- Finger knob for a slide switch in a battery toy for children from five. Each toy has two, in different places, and one design must serve both: 200,000 a year.
- Datum: the switch's front face. The switch lever stands 4 mm out of it, is 4 mm wide along the travel and 3 mm across, and slides 4 mm.
- Place one: the toy's wall has its outer face 7.5 mm ahead of the datum. Its slot is 12.3 mm long and 7.5 mm across. The wall leans, and at the slot's upper edge its inner face is 7.6 mm ahead.
- Place two: the outer face lies about 10 mm ahead, with an opening 12.4 mm long and about 9 mm across. At the opening's front edge the inner face is about 10.7 mm ahead.
- The knob goes in from behind the wall. It must not come out through the opening, even if it works loose from the lever.
- A child may push it with 30 N.

The same knob has to reach through two walls at different depths, so it is 15.5 mm long from the datum. It stands 8 mm proud in one place and about 5.5 mm in the other.

It is moulded in ABS, 7.3 mm across at the foot and tapering 0.6° a side, which clears the 7.5 mm slot. The tip is rounded by 2.4 mm for the finger.

A blind socket takes the 4 × 3 mm lever. Four small ribs bite 0.04 mm into it, one on each side, so the grip depends on the ribs and not on the whole socket's tolerance.

A lug on one side reaches 5.6 mm from the axis. It lies behind the upper edge of the first slot and the front edge of the second opening, and reaches past both, but not past the openings' ends. So it keeps a loose knob inside only while the lever stops the knob from turning. A narrow rib runs forward from the lug to 7 mm, so the wall stops the knob sooner: in place one after 0.6 mm, with 3 mm of lever still in the socket.

In place two a loose knob can come out as drawn. The wall there has no rib yet and stops the knob only after about 3.7 mm, but the socket holds just 3.6 mm of lever; once off, the knob can turn a quarter and pass out with its lug along the opening. The knob's own rib can't grow to meet that wall, since the first wall lies only 0.6 mm ahead of it. So the second wall's designer is asked for a rib inside, along the front edge of the opening, 1.2 mm thick and 3.1 mm deep, that reaches back to 7.6 mm from the datum. It will stop the knob as early as the first wall does: after 0.6 mm, with 3 mm of lever still in the socket. The knob may be fitted in place two only behind a wall with that rib.

Under a hard push the switch stops first. After about 0.6 mm of bending the knob lands on the end of the first wall's slot.

The model, in CadQuery:

```python
"""Knob. Along z from the switch's front; it is pushed on the switch's lever."""

import cadquery as cq

WALL = 1.5
RIB_DRAFT = 0.6
SLIP = 0.15
PRESS = 0.08
KNOB_D = 7.2
KNOB_TIP = 19.5
SWITCH_Y = 43
SWITCH_H = 8
LEVER = (4, 3, 4)

SWITCH_FRONT = SWITCH_Y - SWITCH_H

long = SWITCH_FRONT - KNOB_TIP

knob = (
    cq.Workplane("XY", origin=(0, 0, 0.4))
    .circle((KNOB_D + 0.1) / 2)
    .extrude(long - 0.4, taper=RIB_DRAFT)
    .faces(">Z")
    .edges()
    .fillet(2.4)
)

# the lug, which catches behind the opening's long edge
lug = (
    cq.Workplane("XY", origin=(0, 0, 0.4))
    .moveTo(-2.4, 2.6)
    .rect(4.8, KNOB_D / 2 + 2 - 2.6, centered=False)
    .extrude(2.8 - 0.4)
)
lug_rib = (
    cq.Workplane("XY", origin=(0, 0, 2.8))
    .moveTo(-0.8, 2.6)
    .rect(1.6, KNOB_D / 2 + 1.9 - 2.6, centered=False)
    .extrude(7 - 2.8, taper=RIB_DRAFT)
)

socket = (
    cq.Workplane("XY")
    .rect(LEVER[0] + SLIP + 0.04, LEVER[1] + SLIP + 0.04)
    .extrude(long - WALL, taper=RIB_DRAFT)
)

# crush ribs
rib_x = LEVER[0] / 2 + 0.5 - PRESS / 2
rib_y = LEVER[1] / 2 + 0.5 - PRESS / 2
crush_ribs = (
    cq.Workplane("XY", origin=(0, 0, 0.4))
    .pushPoints([(rib_x, 0), (0, rib_y), (-rib_x, 0), (0, -rib_y)])
    .circle(0.5)
    .extrude(long - WALL - 0.4)
)

result = knob.union(lug).union(lug_rib).cut(socket).union(crush_ribs)
```
